Two of these stand upright in a driverless stacker and carry the plate from which its steered drive wheel hangs. Measured forward from the bulkhead that they are welded to and up from the floor, the deck under them has its top at 160 mm, the plate's underside lies at 338, and the plate's 13.5 mm holes come at 33, 138 and 243 over each web's middle. The wheel stands midway between the webs, 163 forward; it pushes up with as much as 11 kN and brakes with 3.9 kN at the floor in any direction, and up to two 5 mm sensor leads with their plugs must cross each web near 88 forward and 230 up. That makes 400 webs a year, for dry indoor use.

The plate must come off for service, so it is screwed down into the web's top edge, and those threads set the thickness. In 25 mm plate an M12 thread leaves 6.5 mm on each side; it is 24 mm deep, two diameters.

The web is a laser-cut S355 rectangle, 273 long and 178 high, which fills the space between deck and plate and ends 30 mm ahead of the last screw. Strength is no concern: half the wheel's load, 5.5 kN at 163 mm, bends the 178 mm depth at the bulkhead to 7 MPa. With the wheel turned across, each web takes about 1.95 kN sideways at its top, or 12 MPa at its foot even without the bulkhead's help.

That leaves room for a 70 mm hole for the leads, wide enough for their plugs, between two of the threads and well below them.

The part in CadQuery (millimetres):

```python
"""Drive web. Forward is -y, and y = 0 lies 18 ahead of the bulkhead; z counts from the floor, x from the web's middle."""

import math
import cadquery as cq

PITCH = {3: 0.5, 4: 0.7, 5: 0.8, 6: 1, 8: 1.25, 10: 1.5, 12: 1.75, 16: 2}  # ISO 261 coarse threads


def tan(degrees):
    return math.tan(math.radians(degrees))


WALL_T = 10
BULK_Y = 18  # front face of the bulkhead
DECK_Z = 150
DECK_TOP = DECK_Z + WALL_T
WEB_T = 25
WEB_FRONT = -255
GEAR_Z = 282
GEAR_W = 20
GEAR_HUB = 4
RING_H = 35
RING_Z = GEAR_Z + GEAR_W + GEAR_HUB
RING_TOP = RING_Z + RING_H
PLATE_PILOT = 3
PLATE_Z = RING_TOP - PLATE_PILOT
PLATE_BOLT_YS = (-225, -120, -15)


def tapped(d, depth, at):
    """A blind thread down from at, with its core hole and the drill's point."""
    core, end = round(d - PITCH[d], 1) / 2, depth + 3 * PITCH[d]
    return (
        cq.Workplane("XZ", origin=at)
        .polyline([(0, 0), (d / 2, 0), (d / 2, -depth), (core, -depth), (core, -end), (0, -end - core * tan(31))])
        .close()
        .revolve(360, (0, 0), (0, 1))
    )


web = cq.Workplane("XY", origin=(0, WEB_FRONT, DECK_TOP)).box(
    WEB_T, BULK_Y - WEB_FRONT, PLATE_Z - DECK_TOP, centered=(True, False, False)
)
web = web.cut(cq.Workplane("YZ", origin=(0, -70, 230)).circle(70 / 2).extrude(WEB_T, both=True))
for y in PLATE_BOLT_YS:
    web = web.cut(tapped(12, 24, (0, y, PLATE_Z)))

result = web
```
